A four-stage spur drive turns each wheel of a small mower. This part holds motor, gears and inner bearing. Datum: wheel axis on the chassis' face; u toward the motor, w outward, mm.
- Motor at u = 80.8: 13 boss, M3 holes at v = ±12.5, heads inside. The case's back also shuts an O-ring pocket round its 35.8 can.
- 4 × 35 pins at (60.2, 6.5), (46.6, −10.3), (31.5, 12.1). Gears on these and on the axle: 34.6, 34.6, 43.3 and 54.1 across, starting at w = 5.5, 11.5, 18.5 and 26.5.
- Bearing 26 × 8, from w = 3 to 11.
- Cover with a 1.5 sponge cord at w = 35.5, on five 2.9 screws: (102, 0), (48.6, −33), (33.9, 39.2), (−23.1, ±23.1).
- Chassis bosses for 3.5 screws: (70, ±34), (88, ±26).
- Loads: 3 N·m output, 114 N at the last mesh; 74 N on the wheel at w = 61.5, outer bearing at 39.5.
- One part for both sides, turned over about u. Splashes outside, grease inside. 40,000 a year.

Gears need their axes held true under load, so the case is nylon with 30% glass, moulded in one piece with its pin seats and bearing seat. The wheel's load puts 74 × 22 / 32.5 = 50 N on the inner bearing, which sits in a 25.94 mm bore.

The outline is a band round the five axes, with a wall that thickens from 2.4 mm at the mouth to 3 mm at the floor, 1.6 to 2 mm clear of the gears. Each pin stands in a post that ends 0.3 mm under its gear. The first gear runs only 5.5 mm above the back, so its pin goes down to 0.8 mm from the back face to get 4.4 mm of grip.

Four ears, 4 mm thick, lie in pairs on either side of the line from axle to motor, so the case fits both sides. The floor is flat round the motor and presses on the O-ring.

At the mouth a rebate 1 mm deep squeezes the 1.5 mm cord by a third. The cover's screw bosses are cored from behind.

CAD program (CadQuery, mm):

```python
"""Gear case."""

from math import acos, atan2, cos, degrees, hypot, radians, sin, tan
import cadquery as cq

THIN = 2.4  # of the case, at its mouth and floor
DRAFT = 0.5
LEAD_IN = 0.4
PRESS = 0.06  # of steel in plastic
SIDES = (-1, 1)  # of the line from axle to motor
PILOT = {2.9: 2.3, 3.5: 2.8, 4.2: 3.3}
CLEAR = {2.9: 3.2, 3.5: 3.9, 4.2: 4.6}
BOSS = {2.9: 6.2, 3.5: 7.4, 4.2: 8.6}
CASE_W = 35.5
PINION_TEETH = 12
WHEEL_TEETH = 42
MODULES = (0.8, 0.8, 1.0, 1.25)  # from the motor to the axle
LAYERS = [(5.5, 10.5), (11.5, 17.5), (18.5, 25.5), (26.5, 34.5)]  # W of each stage's wheel
STAGE_ANGLES = (21, -56, 51)  # from the axle to the third, second and first pin
GEAR_PIN_D = 4
GEAR_PIN_W = (0.8, 3, 3)
CASE_EARS, EAR_T = [(70, 34), (88, 26)], 4
CASE_GASKET, CASE_REBATE = 1.5, 1  # the square sponge cord is squeezed by a third
CASE_R = (20, 21.6, 21.6, 26, 31.5)  # of the case round the motor, the three pins and the axle
BEARING = (10, 26, 8, 15.1)  # 6000: bore, outside, width, inner ring
DRIVE_MOTOR = (35.8, 50, 13, 3.17, 25)  # size 545: can, length, boss, shaft, M3 hole spacing
CASE_CORE, RING_CORE = 3.4, (2.4, 0.7)  # holes that core the cover's bosses; the one by the O-ring is smaller and lies so much further out


def slope(angle=DRAFT):
    return tan(radians(angle))


def polar(r, angle):
    return r * cos(radians(angle)), r * sin(radians(angle))


def both(points):
    """Points on one side of the line from axle to motor, with their mirror images."""
    return [(x, side * y) for x, y in points for side in SIDES]


def level(z=0.0):
    return cq.Workplane("XY", origin=(0, 0, z))


def seat_bore(at, d, depth, draft=0.0):
    """A bore from its mouth downward, with a lead-in."""
    r = d / 2
    return (
        cq.Workplane("XZ")
        .polyline([(0, 0), (r + LEAD_IN, 0), (r, -LEAD_IN), (r - depth * slope(draft), -depth), (0, -depth)])
        .close()
        .revolve(360, (0, 0, 0), (0, 1, 0))
        .translate(at)
    )


def round_about(circles, z=0.0):
    """The outline that a band takes round circles (x, y, r), listed anticlockwise."""
    ways = [
        degrees(atan2(b[1] - a[1], b[0] - a[0]) - acos((a[2] - b[2]) / hypot(b[0] - a[0], b[1] - a[1])))
        for a, b in zip(circles, [*circles[1:], circles[0]])
    ]
    outline = level(z)
    for i, ((x, y, r), before, after) in enumerate(zip(circles, [ways[-1], *ways], ways)):
        turn = (after - before) % 360
        spokes = [polar(r, before + turn * k / 2) for k in range(3)]
        start, middle, end = [(x + dx, y + dy) for dx, dy in spokes]
        outline = outline.lineTo(*start) if i else outline.moveTo(*start)
        outline = outline.threePointArc(middle, end)
    return outline.close()


def gear_axes():
    """U and V of the motor, the three pins and the axle."""
    spans = [m * (PINION_TEETH + WHEEL_TEETH) / 2 for m in MODULES]
    axes = [(0.0, 0.0)]
    for span, angle in zip(spans[::-1], STAGE_ANGLES):
        du, dv = polar(span, angle)
        axes.append((axes[-1][0] + du, axes[-1][1] + dv))
    u, v = axes[-1]
    axes.append((u + (spans[0] ** 2 - v**2) ** 0.5, 0.0))
    return axes[::-1]


AXES = gear_axes()
COVER_SCREWS = [
    (AXES[k][0] + polar(CASE_R[k] + 1.2, a)[0], AXES[k][1] + polar(CASE_R[k] + 1.2, a)[1])
    for k, a in ((0, 0), (2, -85), (3, 85), (4, 135), (4, 225))
]


def case_plan(grow=0.0, z=0.0):
    return round_about([(*AXES[k], CASE_R[k] + grow) for k in (4, 2, 0, 1, 3)], z)


def make_gear_case():
    _, outside, width, _ = BEARING
    mouth = THIN + 0.6 + width
    motor_u = AXES[0][0]

    # outside, with the cover's bosses and the ears
    case = case_plan(CASE_W * slope()).extrude(CASE_W, taper=DRAFT)
    boss_r = (BOSS[2.9] + 0.6) / 2 + CASE_W * slope()
    case = case.union(level().pushPoints(COVER_SCREWS).circle(boss_r).extrude(CASE_W, taper=DRAFT))
    ears = both([(u, v - 5) for u, v in CASE_EARS])
    case = case.union(level().pushPoints(ears).slot2D(20, 10, 90).extrude(EAR_T, taper=DRAFT))

    # cavity and gasket rebate
    depth = CASE_W - THIN
    case = case.cut(case_plan(-THIN - depth * slope(), THIN).extrude(depth, taper=-DRAFT))
    case = case.cut(case_plan(CASE_GASKET - THIN, CASE_W - CASE_REBATE).extrude(CASE_REBATE))

    # bosses of the bearing and the gear pins
    case = case.union(level(THIN).circle((outside + 5) / 2).extrude(width + 0.6, taper=DRAFT))
    for at, (low, _) in zip(AXES[1:4], LAYERS):
        height = low - 0.3 - THIN
        case = case.union(level(THIN).moveTo(*at).circle(3.5 + height * slope()).extrude(height, taper=DRAFT))

    # bearing seat and pin holes
    case = case.cut(seat_bore((0, 0, mouth), outside - PRESS, width))
    case = case.cut(level(mouth - width - 1).circle((outside - 5) / 2).extrude(width + 1))
    for at, w in zip(AXES[1:4], GEAR_PIN_W):
        case = case.cut(level(w).moveTo(*at).circle((GEAR_PIN_D - PRESS / 2) / 2).extrude(CASE_W))

    # cover screws, and the cores below them
    for u, v in COVER_SCREWS:
        case = case.cut(seat_bore((u, v, CASE_W), PILOT[2.9] + 0.1, 18, DRAFT))
    ring_d, ring_out = RING_CORE
    case = case.cut(level().moveTo(COVER_SCREWS[0][0] + ring_out, 0).circle(ring_d / 2).extrude(CASE_W - 20, taper=DRAFT))
    case = case.cut(level().pushPoints(COVER_SCREWS[1:]).circle(CASE_CORE / 2).extrude(CASE_W - 20, taper=DRAFT))

    # holes in the ears and for the motor
    case = case.cut(level().pushPoints(both(CASE_EARS)).circle(CLEAR[3.5] / 2).extrude(EAR_T + 1))
    case = case.cut(level().moveTo(motor_u, 0).circle((DRIVE_MOTOR[2] + 0.1) / 2).extrude(4))
    case = case.cut(level().pushPoints(both([(motor_u, DRIVE_MOTOR[4] / 2)])).circle(3.4 / 2).extrude(4))
    return case


result = make_gear_case()
```
